Our measuring machine's granite base sits on a steel frame with a lower and an upper ring of rails. I need the upright that goes between them. The rails are square tube, 80 x 80 mm with 5 mm walls and 10 mm outer corner radii, and the upper one lies exactly over the lower one. Taking the top of the lower rail as zero, the underside of the upper rail is at 188 mm.

The worst-placed upright has a levelling jack right above it and takes 11 kN straight down. Cover panels lie flat on the rails' outer faces, so the upright mustn't stand proud of them. The frame never comes apart again, and it lives indoors. There are nine uprights in a machine, so 360 a year.

The load is small and the gap is fixed, so the main question is how the force gets from one rail into the other. I use the rails' own tube, 80 x 80 x 5 in S235, sawn to 188 mm. Its side walls then stand over the side walls of the rail below, but they don't touch: the rail's rounded corner leaves a gap of 1.3 mm at the wall's inner face and 10 mm at its outer face. The same gap is there under the upper rail. Weld must fill these grooves along both side walls, at both ends, and then the jack's force runs from wall to wall. A narrower tube would press on the thin top of the rail and bend it.

The section is about 1,436 mm², so 11 kN gives 7.7 MPa. At each end the two groove welds, 60 mm long and with at least 3 mm of throat, have 360 mm² and carry it at 31 MPa, which is still little for S235. The outer faces come flush with the rails, and the panels lie flat once the weld on those faces is ground flush.

The post is welded in at both ends and coated with the frame. At the corners the rails close its ends, so a 6.6 mm hole at mid-height lets the hot air out while it is welded. One saw cut at each end and one drilled hole are all the work.

The part in CadQuery (millimetres):

```python
"""Stand post."""

import cadquery as cq

TUBE, TUBE_WALL, TUBE_R = 80, 5, 10
STAND_TOP = 480
CASTER_H = 120
CASTER_PLATE_T = 12
STAND_LOW = CASTER_H + CASTER_PLATE_T
POST_H = STAND_TOP - STAND_LOW - 2 * TUBE


def rounded_bar(w, h, r, length):
    return cq.Workplane("XY").rect(w, h).extrude(length).edges("|Z").fillet(r)


def make_stand_post():
    post = rounded_bar(TUBE, TUBE, TUBE_R, POST_H).cut(
        rounded_bar(TUBE - 2 * TUBE_WALL, TUBE - 2 * TUBE_WALL, TUBE_R - TUBE_WALL, POST_H)
    )
    vent = (  # vent for welding
        cq.Workplane("XZ", origin=(0, TUBE / 2, POST_H / 2))
        .circle(3.3)
        .extrude(TUBE_WALL)
    )
    return post.cut(vent)


result = make_stand_post()
```
